After each sample, an analyzer rinses two 2 mm blood-drawing tubes inside cups of this one pattern, and must suck the liquid away, with the back-flush that comes out of the tubes themselves, before it drips. One cup stands on an arm with an M8 tapped hole, the other on 2 mm sheet with a 9.5 mm hole and room for a nut below; measured up from either seat, the closed needle's tip parks at 4.5 mm with its side opening at 8.5 mm, and the open probe's tip parks at 6 mm. Rinse at 0.3 bar and suction at -0.4 bar arrive from opposite sides through nipples with 2.5 mm shanks, 4 mm long, and 1,200 cups are needed a year.

One cup must suit both seats, so I give it an M8 stem that screws into the arm or takes a nut under the sheet. It is turned from acrylic, which lets service staff see blood or a blockage inside.

Order of flow matters most. Rinse enters 9 mm above the seat, level with the needle's side opening, and suction leaves at 3.5 mm, below both parked tips. Liquid therefore runs down over the tip and is drawn off beneath it, along with air from the open lower end.

The main bore is 3.2 mm, leaving 0.6 mm round the tube for rinse. At the top a 2.7 mm long land narrows to 2.2 mm, which limits liquid escaping upward and strips drops from the tube as it moves.

The body is 14 mm across and 14 mm high, enough for the full nipple shanks. An undercut above the thread lets the shoulder sit flat.

The part in CadQuery (millimetres):

```python
"""Wash cup. Rinse runs down over the tip, and is sucked off under it, with the back-flush and with air from the open end."""

import cadquery as cq

HOSE = 2.5
CUP_PORTS = [(7, 0, 3.5), (-7, 0, 9)]  # suction below the tip, rinse above it

part = (
    cq.Workplane("XZ")
    .polyline([(1.6, -8), (3.3, -8), (4, -7.3), (4, -2), (3.1, -2), (3.1, 0), (7, 0), (7, 13.5), (6.5, 14), (1.1, 14), (1.1, 11.3), (1.6, 11)])
    .close()
    .revolve(360, (0, 0), (0, 1))
)
for x, y, z in CUP_PORTS:
    port = cq.Plane(origin=(x, y, z), xDir=(0, 1, 0), normal=(-x, 0, 0))
    part = part.cut(cq.Workplane(port).circle(HOSE / 2).extrude(6.5))

result = part
```
